The spray tank of a drone is weighed as it empties. It stands on three load cells, and this part is what it stands on.

- Above: the flat shoulder of a blow-moulded HDPE tank with a 3.5 mm wall. The foot joins it permanently, without a hole in the tank. Over the front cell, the one without a pin, the flat is only 15 mm deep: from 3 mm in front of the button's centre, the tank's edge curves up with a radius of 14 mm.
- Below: a load cell 16 mm wide. Its round button is 16 mm across and stands 4 mm above the cell's body.
- On two of the three cells, a 6 mm ball lock pin with 25 mm of grip crosses the cell 12.5 mm below the top of the button, in an 8 mm hole. It must keep the tank from lifting, but touch nothing while the tank is weighed.
- The tank is lowered from above and has to find its place on the cells.
- Load: 160 N steady, 480 N in a hard landing.
- Pesticide, fertiliser and washing water.
- Needed: 90,000 a year.

Only polyethylene welds to a polyethylene tank, so the foot is moulded in HDPE. A plate of 50 by 25 mm, 3 mm thick, spreads 480 N over about 1,200 mm², 0.4 MPa on the tank wall.

On the front foot, a flat plate would miss this. It reaches 9 mm past the flat, where it would hang up to 3.5 mm clear of the tank's rounded edge; about 760 mm² would be left to weld, at 0.63 MPa. So an insert in the mould raises this 9 mm strip to the tank's 14 mm radius, and a heating plate of the same shape welds it over the full 1,200 mm². The front edge is then about 6.5 mm thick, and this foot has to cool longer in the mould. The two side feet lie on the flat and are moulded without the insert. The program builds the front foot; without `front=True` it builds a side foot.

Under it, a ring 3 mm deep surrounds the button with 0.7 mm of room. It centres the tank without gripping the cell. Two cheeks, 22 mm wide, straddle the cell with 0.7 to 0.9 mm on each side, and their ends flare to lead the foot on.

The pin's 6.1 mm hole is drilled through both cheeks after moulding, since it lies across the mould's opening. With the foot resting on the button, the pin sits in the middle of the cell's 8 mm hole with 1 mm all round, so the full weight goes through the button.

The model, in build123d:

```python
"""Tank foot."""

from collections import namedtuple
from build123d import *

CELL_HIGH = 25
TANK_FOOT = 3
FOOT_WIDE = 25
TANK_PIN = 6
TANK_PIN_Z = 12.5
TANK_R = 14
TANK_EDGE = 3.3  # from the centre of the front cell's button forward to where the tank's edge begins to curve up
CUT = Mode.SUBTRACT
UP = (0, 0, 1)
ALONG_X = Plane.YZ
Bore = namedtuple("Bore", "place d depth kind pitch lead", defaults=["drill", None, 0])  # kind: drill, ream, tap (through) or blind (tapped); lead: chamfer
PITCH = {3: 0.5, 4: 0.7, 5: 0.8, 6: 1, 8: 1.25, 10: 1.5}


def seat(origin, out=UP, x=None):
    """A place whose z points out of the work."""
    return Location(Plane(origin=origin, x_dir=x, z_dir=out))


def outline(points, r=0):
    """A polygon with rounded corners; a third number on a point is its own radius."""
    with BuildSketch() as sketch:
        Polygon(*[p[:2] for p in points], align=None)
        for p in points:
            if radius := p[2] if len(p) > 2 else r:
                fillet(sketch.vertices().sort_by_distance((*p[:2], 0))[0], radius)
    return sketch.sketch


def oblong(wide, high, r=0, at=((0, 0),)):
    with BuildSketch() as sketch:
        with Locations(*at):
            RectangleRounded(wide, high, r) if r else Rectangle(wide, high)
    return sketch.sketch


def pad(sketch, start, stop, draft=0, on=Plane.XY, mode=Mode.ADD):
    """Extrudes a sketch from start to stop along the plane's normal; it narrows by draft on the way."""
    solids = []
    for face in sketch.faces():
        solid = Solid.extrude(Pos(0, 0, start) * face, (0, 0, stop - start))
        if draft:
            sides = [f for f in solid.faces() if abs(f.normal_at().Z) < 0.5]
            solid = solid.draft(sides, Plane((0, 0, start), z_dir=(0, 0, stop - start)), draft)
        solids.append(on * solid)
    return add(solids, mode=mode)


def turned(profile, r=0, on=Plane.XY, mode=Mode.ADD):
    """Revolves a profile of (radius, height) about the plane's normal."""
    return add(on * Solid.revolve(Plane.XZ * outline(profile, r).face(), 360, Axis.Z), mode=mode)


def drilled(bores):
    """Cuts machined holes. A blind thread has its core hole three pitches deeper."""
    tools = []
    for place, d, depth, kind, _, lead in bores:
        tools.append(place * Solid.make_cylinder(d / 2, depth + 1, Plane((0, 0, -depth))))
        if lead:
            tools.append(place * Solid.make_cone(d / 2 - 0.1, d / 2 + lead + 0.1, lead + 0.2, Plane((0, 0, -lead - 0.1))))
        if kind == "blind":
            tools.append(place * Solid.make_cylinder((d - PITCH[d]) / 2, 3 * PITCH[d] + 1, Plane((0, 0, -depth - 3 * PITCH[d]))))
    add(tools, mode=CUT)


def blank_tank_foot(front=False):
    # Welded under the shoulder: it spreads the load, its socket sits on a load cell's button, and its cheeks straddle the cell
    low, half = TANK_PIN_Z - CELL_HIGH - 7, FOOT_WIDE / 2
    with BuildPart() as part:
        pad(oblong(50, FOOT_WIDE + 0.2, 8), TANK_FOOT, 0, 2)
        if front:
            with BuildPart():  # a strip that follows the tank's rounded edge, from where the gap is 0.1; the weld closes the rest
                pad(oblong(50, FOOT_WIDE + 0.2, 8), TANK_FOOT, TANK_FOOT + 4, 2)
                split(bisect_by=Plane((0, -TANK_EDGE - 1.7, 0), z_dir=(0, -1, 0)))
                turned([(0, -30), (TANK_R, -30), (TANK_R, 30), (0, 30)], on=Pos(0, -TANK_EDGE, TANK_FOOT + TANK_R) * Location(ALONG_X), mode=CUT)
        turned([(8.7, 0), (10.7, 0), (10.6, -3), (9.4, -3)])
        with BuildPart():
            pad(oblong(22, FOOT_WIDE - 0.1, 1), 0, low, 0.6)
            gap = [(8.7, 0), (8.9, low + 3), (half - 1.4, low)]
            pad(outline(gap + [(-y, z) for y, z in reversed(gap)]), -20, 20, on=ALONG_X, mode=CUT)
    return part.part


def bores_tank_foot():
    return [Bore(seat((0, FOOT_WIDE / 2, TANK_PIN_Z - CELL_HIGH), (0, 1, 0)), TANK_PIN + 0.1, FOOT_WIDE)]


with BuildPart() as part:
    add(blank_tank_foot(front=True))  # the side feet are made without the strip
    drilled(bores_tank_foot())

result = part.part
```
